An agitator loosens sand under a pump. It has to be driven from the pump's shaft, further down than the shaft reaches. This part bridges the distance.

- Above: the shaft ends in an M36 × 3 right-hand thread, which stands 45 mm out of a nut of 55 mm across flats.
- Below: the agitator's hub has the same thread, 55 mm deep. Its top face must lie 170 mm under the nut.
- The shaft turns one way only, which tightens right-hand threads.
- Torque if the agitator jams: 1,200 N m.
- The part passes a plate with an 80 mm hole, and stones pass around it. The plate is the floor of a basket 540 mm across. It is 6 mm thick, and its top lies 27 mm above the agitator's top face. The basket's wall has 50 mm holes all round, in opposite pairs, with their middles 53 mm above that face.
- It must come off again after a jam, on site.
- 20 a year.

A jam tightens the threads with the full 1,200 N m, and this sets the material. With friction of about 0.12 the stud is drawn with some 220 kN. Its core in the thread relief is 31.6 mm, or 784 mm², so the pull alone makes about 280 MPa. About half the torque also twists the core, to some 100 MPa, which makes about 330 MPa together. Mild steel would yield. Quenched and tempered 42CrMo4, with a yield of 650 MPa, holds.

It is turned from bar: a 60 mm body 170 mm long, with a 45 mm stud below and a thread 52 mm deep above. The shaft enters 45 mm, so the body's face meets the nut before the thread runs out. At 60 mm the body has a broad shoulder round the stud and 10 mm all round in the 80 mm hole.

The relief at the stud's root is 6 mm wide and rounded, so the agitator seats fully and no sharp thread end starts a crack.

A 26 mm cross hole, 53 mm above the shoulder, takes a bar to undo it. After a full jam the threads take about 990 N m to loosen. The basket stays on until the agitator is off, so the bar goes through two opposite holes in its wall, and the cross hole lies level with their middles. Held there at both ends, a 14 mm bar would be bent to over 1,600 MPa, which no bar stands.

The bar is therefore 25 mm thick, of quenched and tempered 42CrMo4. It sees about 290 MPa held at both ends, and at most 650 MPa pulled at one end, against a yield of 750 MPa at that size.

CAD program (CadQuery, mm):

```python
"""Connector. z = 0 is the shoulder that meets the agitator's top face; the nut's face is z = 170, and the stud hangs below.
Its stud has the shaft's own thread: the motor's peak torque draws and twists it to 330 MPa, against a yield of 650."""

import cadquery as cq

EDGE = 1
SHAFT_THREAD = (36, 3)
CONNECTOR_D = 60
CONNECTOR_L = 170
CONNECTOR_STUD = 45

CONNECTOR_THREAD, CONNECTOR_ROOM, RELIEF = 52, 10, (6, 2.2, 2)  # the relief's width, depth and corner radius
TOMMY_HOLE = (26, 53)  # for a 25 mm bar of 42CrMo4: diameter, and height, level with the holes in the basket's wall

width, depth, corner = RELIEF
stud_r, body_r = SHAFT_THREAD[0] / 2, CONNECTOR_D / 2

connector = (
    cq.Workplane("XZ")
    .moveTo(0, -CONNECTOR_STUD)
    .lineTo(stud_r - EDGE, -CONNECTOR_STUD)
    .lineTo(stud_r, -CONNECTOR_STUD + EDGE)
    .lineTo(stud_r, -width)
    .lineTo(stud_r - depth + corner, -width)
    .tangentArcPoint((-corner, corner))
    .lineTo(stud_r - depth, -corner)
    .tangentArcPoint((corner, corner))
    .lineTo(body_r - EDGE, 0)
    .lineTo(body_r, EDGE)
    .lineTo(body_r, CONNECTOR_L - EDGE)
    .lineTo(body_r - EDGE, CONNECTOR_L)
    .lineTo(0, CONNECTOR_L)
    .close()
    .revolve(360, (0, 0), (0, 1))
)

connector = (
    connector.faces(">Z")
    .workplane(origin=(0, 0, CONNECTOR_L))
    .cboreHole(
        SHAFT_THREAD[0] - SHAFT_THREAD[1],
        SHAFT_THREAD[0],
        CONNECTOR_THREAD,
        CONNECTOR_THREAD + CONNECTOR_ROOM,
    )
)

# for a tommy bar
tommy_hole = (
    cq.Workplane("YZ", origin=(0, 0, TOMMY_HOLE[1]))
    .circle(TOMMY_HOLE[0] / 2)
    .extrude(CONNECTOR_D, both=True)
)

result = connector.cut(tommy_hole)
```
